This part carries a signal column on the conduit that brings in its cable. Heights count up from its lower end.

1. Conduit: male 1/2-14 NPT, 8.1 mm engaged by hand, then 1.814 mm a turn, with sealant. Fitters may overtighten it.
2. Cable grommet above the conduit's end: 12 mm hole, 1.5 mm panel, flanges 16 mm across and 2 mm thick.
3. Base housing: 59 mm across, foot at 27.5 mm, bore 54.2 mm for 2.6 mm, then 52.8 mm. A 50 x 2 mm O-ring seals it.
4. The housing's key: 1.5 mm wide, at 105°, inward to radius 22.5 mm, from 31 mm up.
5. Three 2.9 mm thread-forming screws at radius 17.5 mm and 23°, 143° and 263° reach from 33 down to 25.5 mm.
6. Side push: 30 N at 230.5 mm.
7. Water jets, -10 to +40 °C.
8. 20,000 a year.

Overtightening is the main risk, because a tapered pipe wedges the neck open. The bore therefore ends in a shoulder at 10 mm, one turn past hand-tight. That turn adds 1.814 / 16 = 0.11 mm on 21 mm, or 0.5% strain. Glass-filled nylon bears this in the 1.8 mm wall and resists sealants. The side push adds 30 x 230.5 / 719 = 9.6 MPa.

The part is injection moulded. The tapered bore has the thread's major diameter; an unscrewing core forms the turns inside it.

Above the shoulder, a 1.6 mm lip with a 12 mm hole holds the grommet. The wall then widens to a 59 mm flange, on which the housing stands. A 51.2 mm spigot leaves 1.5 mm for the O-ring, a 25% squeeze, and its tapered top leads the housing on.

Three 7.6 mm posts rise to 33 mm. Their 2.55 mm pilot holes are 9.5 mm deep, 2 mm more than the screws need. A 1.9 mm notch takes the key.

The part in OpenSCAD (millimetres):

```openscad
// Conduit adapter.

$fn = 96;
eps = 0.01;

base_r = 29.5;
edge_break = 0.4;
flange_z = 25.5;
flange_t = 2;
neck_r = 12.5;
neck_h = 18;
draft = 0.8;
lean = tan(draft);
mouth_r = 27.1;
seal_r = 25.6;
gland_h = 2.6;
play = 0.2;
lead_in = 0.5;
npt_d = 21.34;
npt_taper = 1 / 16;
npt_l = 10;
throat_r = 8.2;  // a shoulder stops the pipe one turn past hand-tight, before it wedges the neck open
passage_r = 6;
lip_z = 12.5;
lip_t = 1.6;
grommet_r = 8;
screw_r = 17.5;
post_r = 3.8;
pilot_d = 2.55;
pilot_l = 9.5;
well_angle = 23;
post_z = 33;
// the housing's rib, which keys it to the adapter
index_r = 22.5;
index_w = 1.5;
index_angle = 105;
index_z = 31;
housing_z = flange_z + flange_t;

floor_z = lip_z + lip_t;
spigot_z = housing_z + 5;
post_h = post_z - neck_h;
bend_r = 1.5;

// Half section, each corner as [x, z, fillet radius, chamfer length]
section = [
    [npt_d / 2, 0, 0, edge_break],
    [neck_r, 0, 0, edge_break],
    [neck_r + neck_h * lean, neck_h, bend_r, 0],
    [seal_r, flange_z, bend_r, 0],
    [base_r, flange_z, 0, edge_break],
    [base_r, housing_z, 0, edge_break],
    [seal_r, housing_z, 0, 0],
    [seal_r, housing_z + gland_h, 0, 0],
    [seal_r - lead_in, spigot_z, 0, 0],
    [seal_r - 2, spigot_z, 0, 0],
    [seal_r - 2.1, housing_z, bend_r, 0],
    [neck_r - 2, neck_h + 1.2, bend_r, 0],
    [grommet_r + 2, floor_z, bend_r, 0],
    [passage_r, floor_z, 0, 0],
    [passage_r, lip_z, 0, 0],
    [throat_r - 0.05, lip_z, 0, 0],
    [throat_r, npt_l, 0, 0],
    [(npt_d - npt_l * npt_taper) / 2, npt_l, 0, 0]
];

function xy(p) = [p[0], p[1]];
function unit(v) = v / norm(v);

// Arc of radius r about the corner p, with u and v the directions of its two edges
function fillet(p, u, v, r, steps = 16) =
    let (
        half = acos(u * v) / 2,
        centre = p + unit(u + v) * r / sin(half),
        first = p + u * r / tan(half) - centre,
        start = atan2(first[1], first[0]),
        sweep = (180 - 2 * half) * sign(cross(-u, v))
    )
    [for (i = [0:steps]) let (a = start + sweep * i / steps) centre + r * [cos(a), sin(a)]];

function corner(p, u, v, r, c) =
    r > 0 ? fillet(p, u, v, r) :
    c > 0 ? [p + u * c, p + v * c] :
    [p];

function outline(corners) =
    let (n = len(corners))
    [for (i = [0:n - 1])
        let (
            p = xy(corners[i]),
            u = unit(xy(corners[(i + n - 1) % n]) - p),
            v = unit(xy(corners[(i + 1) % n]) - p)
        )
        each corner(p, u, v, corners[i][2], corners[i][3])];

module at_screws() {
    for (i = [0:2])
        rotate(well_angle + i * 120)
            translate([screw_r, 0, 0])
                children();
}

// The housing's key rib seen from above, or with a gap the notch for it.
module index_rib(gap) {
    rotate(index_angle)
        hull()
            for (x = [index_r + index_w / 2, mouth_r - index_w / 2])
                translate([x, 0])
                    circle(d = index_w + 2 * gap);
}

module screw_posts() {
    difference() {
        at_screws()
            translate([0, 0, neck_h])
                cylinder(r1 = post_r + post_h * lean, r2 = post_r, h = post_h);
        // the posts end in the sloping floor
        rotate_extrude($fn = 192)
            polygon([[neck_r, 0], [seal_r, 0], [seal_r, flange_z + 1], [neck_r, neck_h + 1]]);
    }
}

difference() {
    union() {
        screw_posts();
        rotate_extrude($fn = 192)
            polygon(outline(section));
    }
    at_screws()
        translate([0, 0, post_z - pilot_l])
            cylinder(r1 = pilot_d / 2 - pilot_l * lean, r2 = pilot_d / 2 + eps * lean, h = pilot_l + eps);
    translate([0, 0, index_z - play])
        linear_extrude(post_z - index_z)
            index_rib(play);
}
```
